The operating mechanism of a switch needs a main plate, inside a sealed box and parallel to its side wall. 3,000 a year.

Datum: the shaft's axis (out, up), and the plate's face toward the handle. A second plate stands beyond it, 24 mm clear.

The plate carries:
- shaft tip, 14 mm, at (0, 0)
- main spring's seat pin, 20 mm, at (52.1, -151.3); half of 600 N
- light spring's seat, 12 mm, at (-47.7, -76.3); 240 N
- stop post, 16 mm, at (-51.9, 21); 1,000 N when someone forces the handle
- two spacer posts, M5 screws, at (-22, 72) and (-17, -88)

A 12 mm crank pin passes through at radius 35, from -141 to -26 degrees, and overruns each end by up to 8 degrees, into a buffer. A 4 mm rod must pass at (0, 66). A small lever spring below needs a guide screw at (0, 102), 9.5 mm in from the datum face. The spring presses the interlock lever, which turns on the post at (-22, 72), 8 to 11 mm in from the datum face. The lever hooks a catch on the door, which comes in to 43 ahead of the axis, 69 to 79 up, from 14 mm inward to 6 toward the handle. The plate must clear both. It must also let a tongue on the second plate's front pass at assembly, from 78 ahead of the axis outward, between 52 down and 5 up.

It is held by two M5 screws from the front: one 17 mm inward, 108 up, on a face 90 behind the axis; one 22 mm toward the handle, 45 down, on a face 88.5 behind. Room: 100 behind the axis, 110 ahead.

No hose reaches this piece, so it needn't be stainless. Steel DC01, 2 mm thick, powder coated, is cheaper and folds well. Laser and brake suit 3,000 a year without a die.

Coated all over, the plate would be insulated from the earthed box, and 0.08 mm of powder on each side would leave the 13.96 mm shaft tip only 0.08 mm of play in its 14.2 mm hole, and the stop post 0.04 mm in its 16.2 mm hole. So the drawing calls for masking: the upper foot's whole rear face, a 12 mm circle round the lower foot's screw hole, also on the rear face, all pivot holes, the stop post's hole and the M4 thread. The upper foot lies flat, and powder round a mere circle would hold its bare steel 0.08 mm off. The lower one stands on a 7.1 mm standoff, which fits inside its circle. With bare holes the shaft tip has 0.24 mm of play and the stop post 0.2 mm.

All pivots are cut in one flat face in one setting, so their distances hold. When someone forces the handle, the stop post puts 1,000 N on a 16 mm hole in 2 mm sheet: 31 MPa of bearing pressure.

The crank pin's slot is 14 wide and runs 12 degrees past each end, so the pin can overrun without hitting the plate. A 10 mm hole passes the 4 mm rod.

The two feet fold to opposite sides, since their screws lie on opposite sides of the plate. A folded shelf at the top has a tapped M4 hole for the guide screw. In 2 mm it has fewer than three threads, which is enough for a screw that only guides. Another fold runs along the top of the front part.

The model, in CadQuery:

```python
"""Frame. It carries the posts, the shaft and both seat pins."""

from math import cos, radians, sin
import cadquery as cq

T = 1.5  # the box's stainless sheet; this plate is FRAME_T thick
PAN_Z = 12
AXIS_Y = 440
AXIS_Z = 102
PLAY = 0.3
SWING = 115
DEAD_CENTRE = 70
FRAME_T, COVER_X, FRAME_X, FRAME_FRONT, FRAME_TOP, FRAME_BOTTOM, SHELF = 2, 356, 384, 92, 66, -172, 102
FRAME_GAP = FRAME_X - COVER_X - 2 * FRAME_T
FRAME_SCREW = (367, 548)  # set to the left, so that a driver passes the interlock lever
STANDOFF_AT, STANDOFF = (406, 395), (7.1, 12)  # for the lower frame screw, which a driver reaches beside the finished operator
DRIVE_X = 372
DRIVE_T = 5
STOP_R = 56
STOP_ANGLE = 158
STOP_D = 16
CRANK_R, CRANK_D, SEAT_R, SEAT_ANGLE = 35, 12, 160, -71
SEAT_D = 20
BIAS_SEAT_R = 90
BIAS_ANGLE = -122
BIAS_SEAT_D = 12
LEVER_PIVOT = (-22, 72)
LEVER_SEAT = (22, 8)
DEFEAT_AT = (0, 66)
TIP_D = 14


def polar(r, angle):
    return r * cos(radians(angle)), r * sin(radians(angle))


CRANK_OFF = SEAT_ANGLE - DEAD_CENTRE
STOP = polar(STOP_R, STOP_ANGLE)
SEAT = polar(SEAT_R, SEAT_ANGLE)
BIAS_SEAT = polar(BIAS_SEAT_R, BIAS_ANGLE)
LEVER_X = DRIVE_X + DRIVE_T / 2
POSTS = [LEVER_PIVOT, (-17, -88)]
SPIGOT = (LEVER_PIVOT[0] + LEVER_SEAT[0], LEVER_PIVOT[1] + LEVER_SEAT[1])


def flange(a, b, height, t=T):
    """A square flange up or down to z = height, on a plate that stands on z = 0 and lies left of its edge a to b."""
    back = cq.Vector(*a) - cq.Vector(*b)
    plane = cq.Plane(origin=cq.Vector(*b), xDir=cq.Vector(-back.y, back.x, 0), normal=back)
    outer, inner, bend = (0, t, 2 * t) if height > 0 else (t, 0, -t)
    return (
        cq.Workplane(plane)
        .moveTo(-1, outer)
        .lineTo(0, outer)
        .tangentArcPoint((2 * t, bend), relative=False)
        .lineTo(2 * t, height)
        .lineTo(t, height)
        .lineTo(t, bend)
        .tangentArcPoint((0, inner), relative=False)
        .lineTo(-1, inner)
        .close()
        .extrude(back.Length)
    )


def arc_slot(r, start, sweep, width):
    middle, end = start + sweep / 2, start + sweep
    outer, inner = r + width / 2, r - width / 2
    return (
        cq.Workplane("XY")
        .moveTo(*polar(outer, start))
        .threePointArc(polar(outer, middle), polar(outer, end))
        .tangentArcPoint(polar(inner, end), relative=False)
        .threePointArc(polar(inner, middle), polar(inner, start))
        .tangentArcPoint(polar(outer, start), relative=False)
        .close()
    )


t, foot, low_foot = FRAME_T, PAN_Z - AXIS_Z + 2 * FRAME_T, T + STANDOFF[1] - AXIS_Z + 2 * FRAME_T
top, shelf, front = FRAME_TOP - 2 * t, SHELF - 2 * t, FRAME_FRONT - t - 0.2

frame = (
    cq.Workplane("XY")
    .polyline([
        (foot, 116), (foot, 0), (foot + 5, 0), (foot + 5, -10), (low_foot, -10), (low_foot, -75),
        (-58, -91), (-35, -100), (14, -135), (20, FRAME_BOTTOM), (front - t, FRAME_BOTTOM), (front - t, -53),
        (76, -53), (76, 6), (front - t, 6), (front - t, top), (38, top), (38, shelf), (-55, shelf), (-72, 116),
    ])
    .close()
    .extrude(t)
)
for at, d in (((0, 0), TIP_D + 0.2), (SEAT, SEAT_D + PLAY), (BIAS_SEAT, BIAS_SEAT_D + PLAY), (STOP, STOP_D + 0.2), (DEFEAT_AT, 10), *[(p, 5.5) for p in POSTS]):
    frame = frame.cut(cq.Workplane("XY").moveTo(*at).circle(d / 2).extrude(t))
frame = frame.cut(arc_slot(CRANK_R, CRANK_OFF - 12, SWING + 24, CRANK_D + 2).extrude(t))  # the crank pin passes out toward the handle, with room to overrun into the buffer

frame = (
    frame
    .union(flange((foot, 116), (foot, 0), 23, t))
    .union(flange((low_foot, -10), (low_foot, -75), FRAME_X - STANDOFF_AT[0] - 7, t))
    .union(flange((SPIGOT[0] + 12, shelf), (SPIGOT[0] - 16, shelf), 18, t))
    .union(flange((front - t, top), (61, top), FRAME_GAP - 0.5, t))
)

# the top flange is cut back for the interlock
frame = frame.cut(
    cq.Workplane("ZX", origin=(40, top, FRAME_GAP + 2))
    .rect(32, 72)
    .extrude(2 * t)
    .edges("|Y")
    .fillet(10)
)
frame = frame.cut(
    cq.Workplane("YZ", origin=(foot, 0, 0))
    .pushPoints([(y - AXIS_Y, FRAME_X - x) for x, y in (FRAME_SCREW, STANDOFF_AT)])
    .circle(2.75)
    .extrude(3 * t, both=True)
)
# tapped M4 for the spring's guide screw, which carries no load
frame = frame.cut(
    cq.Workplane("XZ", origin=(SPIGOT[0], SHELF, FRAME_X - LEVER_X))
    .circle(2)
    .extrude(1.5 * t, both=True)
)

# powder coated, but masked on the upper foot's rear face, 12 mm round the lower foot's hole at the rear, and in the pivot holes, the stop post's hole and the M4 thread
result = frame
```
